Several of the robot's joints are driven by a crank, and the crank must hit something solid at each end of its travel before the linkage can jam. Design that something.

It stands on a flat plate, 4 mm thick, over one of the M4 screws that also hold the motor, 32 mm from the crank's axis. The screw has a 7.6 mm button head and clamps your part down. The crank is aluminium. In the legs its edge passes from 3 to 15 mm above the plate, in the arms from 1 to 7 mm. Its flank will be cut to suit your diameter.

At full motor torque, 33.5 Nm, the flank presses with about 1.5 kN at a lever of roughly 23 mm, and a fast stop adds a knock. Each robot takes eight, so 40 a year.

A plain round sleeve is enough. It has no right way round, and if a knock marks it, loosening the screw and turning it brings up a fresh side. The screw is set in medium thread locker, so it must go back with fresh locker.

The outside is 9 mm, so the crank's flank meets the sleeve and not the 7.6 mm screw head. The 4.1 mm bore keeps it close on the M4 screw, which leaves a wall of 2.45 mm.

One length serves both joints. At 8 mm it covers the whole 6 mm edge of the arm's crank and 5 mm of the leg's, and the head stays low. On those 5 mm the static load is 1.5 kN / 5 = 300 N per mm.

I choose 303 stainless so that the replaceable round piece is harder than a soft spacer would be and needs no plating. It is bright bar, drilled and faced to length, with the outer edges just broken. The bore's edges can't stay sharp: the fillet under an M4 button head can reach 4.7 mm across, so over a plain 4.1 mm bore the head rides on its fillet and doesn't seat flat. Both ends of the bore therefore have a 0.4 mm chamfer, which opens them to 4.9 mm.

The part in OpenSCAD (millimetres):

```openscad
// Stop sleeve.

$fn = 96;

STOP_SLEEVE_D = 9;          // on a module's mounting screw, where a crank's ear meets it
STOP_SLEEVE_L = 8;
STOP_SLEEVE_MOUTH = 0.4;    // chamfer at both ends of its bore, clear of the fillet under the screw's head

module make_sleeve(outside, bore, length, mouth, edge = 0.2) {
    rotate_extrude()
        polygon([
            [bore / 2, mouth],
            [bore / 2 + mouth, 0],
            [outside / 2 - edge, 0],
            [outside / 2, edge],
            [outside / 2, length - edge],
            [outside / 2 - edge, length],
            [bore / 2 + mouth, length],
            [bore / 2, length - mouth]
        ]);
}

make_sleeve(STOP_SLEEVE_D, 4.1, STOP_SLEEVE_L, STOP_SLEEVE_MOUTH);
```
